An encoder spindle is driven from a motor shaft through this loose piece, which must pass on the angle without any backlash.

- Shaft end 12 mm across, spindle end 8 mm across, faces 11.6 mm apart.
- Each face has a slot right across it, 4.00 mm wide and 3.5 mm deep, with a small lead-in. The two slots stand at 90° to each other.
- The axes may be offset by 0.1 mm, and the distance between the faces grows by 0.12 mm when hot.
- It runs at up to 4,000 r/min. The drive torque is bearing friction and the inertia of the spindle with its glass disc, 1.3 × 10⁻⁶ kg m². With nothing on its shaft, the motor speeds up at 21,000 rad/s² at its peak of 42 N m, which makes about 30 N mm in all.
- Grease and 100 °C; no adjustment in service.
- It turns inside a hole of 28 mm. From 2.4 mm behind its face, the spindle stands in a hole of only 13 mm, and its bearing begins 3.9 mm behind the face.
- 20,000 needed each year.

Crossed slots call for a slider with a tongue on each side, the two at right angles, so that it can shift with the offset. A solid tongue needs play to slide, and play is backlash. I therefore split each one into a stiff tongue, about 2.1 mm thick, and a thin leaf beside it.

Together they measure 4.08 mm, so the leaf is bent by 0.08 mm and keeps the tongue against its wall. The leaf starts at the central web, some 5 mm from where it touches. With 0.9 mm of thickness its strain is 1.5 × 0.9 × 0.08 / 5² = 0.4%, low enough to last.

The leaf presses with about 14 N. The walls of the spindle's slot reach 3.4 mm to each side of the axis, so the tongue lies flat against its wall up to 14 × 3.4 = 48 N mm, more than the 30 N mm of the hardest start.

PPS with 40% glass keeps some 70% of its stiffness at 100 °C. That leaves 33 N mm while the piece is new. Kept bent at that heat for years, the leaf also loses about a third of its force, which leaves 22 N mm. As drawn, the tongue then tilts off its wall at the hardest start, and the angle is wrong for that moment.

The leaf must therefore become 1.1 mm thick, and the gap between it and the tongue 1.0 mm instead of 1.2. Its force grows with the cube of its thickness, to 14 × (1.1 / 0.9)³ = 26 N. Hot and after years that still holds 26 × 3.4 × 0.7 × 2/3 = 41 N mm, at a strain of 0.5%. The piece is injection moulded, then milled on the tongue flanks, because moulding alone would not hold 4.08. Ledges limit its travel; they lie 0.3 mm from each face when it is centred, which leaves room for end movement.

The part in CadQuery (millimetres):

```python
"""Coupling slider."""

import cadquery as cq

slot_depth = 3.5
slot_lead = 0.4
slider_d, slider_t, slider_web, slider_gap = 12, 11, 2, 0.3
tongue_w, tongue_l, tongue_stock, leaf_t, slit_w, ledge_w = 4.08, 10, 0.15, 0.75, 1.2, 1.1

tongue_h = slot_depth - slider_gap
root = (slider_t - slider_web) / 2


def drafted_block(length, y0, y1, r, height):
    """A block with rounded corners that stands on the web and narrows upwards."""
    profile = cq.Sketch().rect(length, y1 - y0).vertices().fillet(r)
    return (
        cq.Workplane("XY", origin=(0, (y0 + y1) / 2, -root))
        .placeSketch(profile)
        .extrude(height, taper=0.5)
    )


def slider_side():
    """On each side of the web stand a stiff tongue, with a ledge that stops the slider, and a leaf.
    The leaf presses the tongue against the wall of its slot, and takes up the play when they are hot or worn."""
    flank = tongue_w / 2 + tongue_stock
    leaf_back = leaf_t - tongue_w / 2
    leaf = drafted_block(tongue_l, -flank, leaf_back, 0.2, root + tongue_h)
    tongue = drafted_block(tongue_l, leaf_back + slit_w, flank, 0.2, root + tongue_h)
    side = leaf.union(tongue)
    for y, way in ((tongue_w / 2, 1), (-tongue_w / 2, -1)):
        lead = [
            (y - way * slot_lead, tongue_h),
            (y + way * slot_lead, tongue_h),
            (y + way * slot_lead, tongue_h - 4 * slot_lead),
        ]
        side = side.cut(cq.Workplane("YZ").polyline(lead).close().extrude(tongue_l, both=True))
    side = side.union(drafted_block(tongue_l - 0.6, flank - 1, tongue_w / 2 + ledge_w, 0.5, root))
    stock = (
        cq.Workplane("XY")
        .pushPoints([(0, tongue_w / 2 + 1), (0, -tongue_w / 2 - 1)])
        .rect(slider_d, 2)
        .extrude(tongue_h)
    )
    return side.cut(stock)


side = slider_side()

result = (
    cq.Workplane("XY", origin=(0, 0, root))
    .circle(slider_d / 2)
    .extrude(slider_web)
    .union(side.rotate((0, 0, 0), (1, 0, 0), 180))
    .union(side.rotate((0, 0, 0), (0, 0, 1), 90).translate((0, 0, slider_t)))
)
```
